A linear motor drives carriages along a steel beam. Its magnets need a seat on the beam's front face, and that seat is your part. Quantity: 240 a year.

Call the beam's face z = 0, the magnets' centre line y = 0 and the beam's middle x = 0. Three magnet tracks lie end to end, centred at x = -600, 0 and 600 mm. Each is 600 mm long, 58 mm wide and 10 mm high, with holes for M4 screws at y = ±23, ten a side at 60 mm pitch. The screws reach 5 mm below the tracks.

The moving half of the motor passes with its face at z = 17.8 and must clear the magnets by 0.8 mm along the whole beam. End stops stand on the beam at both sides, from y = ±33.5 outward. Each is 76 mm long; they are centred at x = -808 and 118 on the +y side, and at x = -118 and 808 on the -y side. Motor force is 600 N at most. The beam is a welded part and gets machined afterwards, together with its guide rail seats.

The air gap fixes the thickness: 17.8 - 10 - 0.8 leaves 7.0 mm. A gap this small must follow the guide rails, and a tube's raw face is not straight enough. The pad is therefore welded to the beam and faced together with the rail seats.

It is a length of S235 flat bar, which welds well and gives the M4 screws a steel thread. The bar is 9.53 mm thick when it is welded on, and facing takes it down to the 7.0 mm drawn. The width is 63.5 mm: the 58 mm tracks lie on it fully, and the end stops stand 1.75 mm from its edges. Even a 3 mm fillet weld would lie under them there, so the long edges are welded in stitches, with none within 10 mm of an end stop. It is 1850 mm long, 25 mm more than the tracks at each end.

Sixty M4 threads go right through the 7 mm. The screws use 5 mm of that and can't bottom on the beam. They are tapped after facing, so the heat of welding doesn't shift them.

CAD program (OpenSCAD, mm):

```openscad
// Track pad. Here z = 0 is the faced seat under the magnets; the beam's face lies at z = -7.

$fn = 96;

X_RAIL_L = 1840;
TRACK_PAD_W = 63.5;
TRACK_PAD_T = 7;
TRACK_L = 600;
TRACK_W = 58;
TRACK_BOLT_D = 4;
TRACK_BOLT_PITCH = 60;
eps = 0.1;

function row(middle, pitch, count) =
    [for (k = [0 : count - 1]) middle + pitch * (k - (count - 1) / 2)];

module track_bolt_holes() {
    for (x = row(0, TRACK_BOLT_PITCH, 10), side = [-1, 1])
        translate([x, side * (TRACK_W / 2 - 6), -TRACK_PAD_T - eps])
            cylinder(d = TRACK_BOLT_D, h = TRACK_PAD_T + 2 * eps);
}

difference() {
    translate([-(X_RAIL_L + 10) / 2, -TRACK_PAD_W / 2, -TRACK_PAD_T])
        cube([X_RAIL_L + 10, TRACK_PAD_W, TRACK_PAD_T]);
    for (x = row(0, TRACK_L, 3))
        translate([x, 0, 0])
            track_bolt_holes();
}
```
